Students aim a race car's small camera by tilting it from 28 degrees up to straight down, and this part joins the camera's board to the clamp on its mast. Take the tilt axis as datum: the clamp offers two flat ears 3 mm apart, rounded to 3.75 mm radius, with an M3 screw through them that is tightened from one side against a 5.5 mm nut on the other. The board is 30 mm wide, 22 mm high and 1 mm thick, has 2.4 mm holes for M2 screws 12 mm either side of the middle at the axis's height, and reaches from 3 mm below the axis to 19 mm above it. A jolt puts 1.6 N on the lens, 20 mm ahead, and the need is 1,000 a year.

The bracket is a T: a tongue between the ears and a bar across for the board. At this size moulding in PA6-GF30 is the simplest way to get both, and the nylon stands being squeezed.

The tongue is 3 mm thick and as round as the ears, with a 3.2 mm hole. A jolt turns it with 1.6 × 20 = 32 N mm. Two faces at about 2.6 mm radius and a friction of 0.2 need some 30 N of clamping, which an M3 screw gives easily.

The bar begins 4.5 mm ahead of the axis. It passes round the ears at any tilt, and a socket up to 9 mm wide still reaches the nut. Nothing but the tongue stands behind the bar.

The bar is 3.2 mm thick and 6.5 mm high, just enough for two M2 inserts of 3 mm with about 1.6 mm of wall above and below. The camera's screws go in from the front.

The part in build123d (millimetres):

```python
"""Camera bracket. The origin is on the tilt axis; x is the camera's line of sight."""

from build123d import *

DRAFT = 0.5
INSERT_D = 4
CHAMFER = 0.3
CLAMP_H = 7.5
TONGUE_T = 3
BAR_BACK, BAR_FRONT, BAR_H = 4.5, 7.7, 6.5  # ahead of the pivot; nothing stands behind the bar, so that tools reach the tilt screw and its nut
CAMERA_INSERT_D = 3
CAMERA_W = 30
CAMERA_UP = 8
CAMERA_HOLES = [(-12, -CAMERA_UP), (12, -CAMERA_UP)]


def outline(corners, plane=Plane.XY):
    """A polygon of (u, v) or (u, v, corner radius)."""
    points = [c[:2] for c in corners]
    clockwise = sum(a[0] * b[1] - a[1] * b[0] for a, b in zip(points, points[1:] + points[:1])) < 0
    with BuildSketch(plane) as sketch:
        Polygon(*(points[::-1] if clockwise else points), align=None)
        for u, v, radius in (c for c in corners if len(c) == 3):
            fillet(sketch.vertices().sort_by_distance((u, v, 0))[0], radius)
    return sketch.sketch


def patch(u0, u1, v0, v1, plane=Plane.XY, radius=0):
    return outline([(u, v, radius) if radius else (u, v) for u, v in ((u0, v0), (u1, v0), (u1, v1), (u0, v1))], plane)


def section(corners):
    """Half of a round piece, as (radius, z)."""
    return outline(corners, Plane.XZ)


def insert_hole(depth, d=INSERT_D):
    """Its mouth is at z = 0."""
    with BuildPart() as feature:
        revolve(solid_section([(d / 2 + CHAMFER, 0), (d / 2, CHAMFER), (d / 2, depth)]), Axis.Z)
    return feature.part


def solid_section(profile):
    return section([(0, profile[0][1]), *profile, (0, profile[-1][1])])


def facing(at, way, x_dir=None):
    """z along way."""
    return Plane(origin=at, x_dir=x_dir, z_dir=way).location


with BuildPart() as bracket:
    extrude(patch(BAR_BACK, BAR_FRONT + 1, -BAR_H / 2, BAR_H / 2, Plane.XZ), CAMERA_W / 2, both=True, taper=DRAFT)
    split(bisect_by=Plane.YZ.offset(BAR_FRONT), keep=Keep.BOTTOM)
    with BuildSketch(Plane.XZ):
        Circle(CLAMP_H / 2)
        Rectangle(BAR_BACK + 1, BAR_H - 0.6, align=(Align.MIN, Align.CENTER))
        Circle(1.6, mode=Mode.SUBTRACT)
    extrude(amount=TONGUE_T / 2, both=True)
    with Locations(*[facing((BAR_FRONT, y, 0), (-1, 0, 0)) for y, _ in CAMERA_HOLES]):
        add(insert_hole(BAR_FRONT - BAR_BACK, CAMERA_INSERT_D), mode=Mode.SUBTRACT)

result = bracket.part
```
